The mast of a package lift has two upright steel channels, and this piece joins them near the top, 3,210 mm above the floor. It bolts inside their rear flanges, which are 6 mm thick with 6.6 mm holes 522 mm either side of the mast's middle and 25 mm above and below the piece's centre line; the channels' webs are 1,088 mm apart, and a running belt passes 79 mm ahead of the flanges. On its front it holds two sensor rails at 335 mm left and right and a cable tray at 150 mm left, each by one M6 screw on the centre line, and underneath three M5 cable saddles at 100, 270 and 440 mm right; an off-centre package can push a channel outward with up to 760 N, indoors, and 12 are needed a year.

The piece has to hold two channels together and offer flat faces on three sides. A rectangular steel tube, 40 x 100 x 6, does both without welding. It is sawn, drilled, tapped and powder coated.

- **Length:** 1,080 mm leaves 4 mm at each end, so it slips between the webs.
- **Height:** 100 mm gives room for two bolts 50 mm apart at each end, which keep the corner from turning.
- **Depth:** 40 mm leaves 39 mm to the belt for the rails and their switches.
- **Wall:** 6 mm gives the M6 threads one diameter of engagement, so no nuts are needed inside the tube. The 760 N is shared by two bolts, 380 N each.

The saddle holes go through the lower wall only. Two more M6 holes lie in the front at 85 and 115 mm right.

The part in CadQuery (millimetres):

```python
"""Top tie."""

import cadquery as cq

SIDES = (-1, 1)
TIE_W, TIE_H, TIE_WALL = 40, 100, 6
TIE_LENGTH = 1080
TIE_BOLT_X, TIE_BOLT_DZ = 522, 25
SENSOR_X = 335
TRAY_X = -150
TIE_SADDLES_X = (100, 270, 440)
LOOP_X = 100
HANGER_SCREWS = (-15, 15)


def corner_radius(wall):
    return min(2 * wall, 8)


def make_mast_tie():
    inside = (TIE_W - 2 * TIE_WALL, TIE_H - 2 * TIE_WALL)
    radius = corner_radius(TIE_WALL) - TIE_WALL
    bore = cq.Workplane("XY").box(TIE_LENGTH, *inside).edges("|X").fillet(radius)
    tube = (
        cq.Workplane("XY")
        .box(TIE_LENGTH, TIE_W, TIE_H)
        .edges("|X")
        .fillet(corner_radius(TIE_WALL))
        .cut(bore)
    )
    bolts = (
        cq.Workplane("XZ", origin=(0, TIE_W / 2, 0))
        .pushPoints([(side * TIE_BOLT_X, k * TIE_BOLT_DZ) for side in SIDES for k in SIDES])
        .circle(6 / 2)
        .extrude(TIE_WALL)
    )
    screws = (
        cq.Workplane("XZ", origin=(0, -TIE_W / 2, 0))
        .pushPoints([(x, 0) for x in (-SENSOR_X, SENSOR_X, TRAY_X, *(LOOP_X + dx for dx in HANGER_SCREWS))])
        .circle(6 / 2)
        .extrude(-TIE_WALL)
    )
    return tube.cut(bolts).cut(screws)


saddle_holes = (
    cq.Workplane("XY", origin=(0, 0, -TIE_H / 2))
    .pushPoints([(x, 0) for x in TIE_SADDLES_X])
    .circle(5 / 2)
    .extrude(TIE_WALL)
)

result = make_mast_tie().cut(saddle_holes)
```
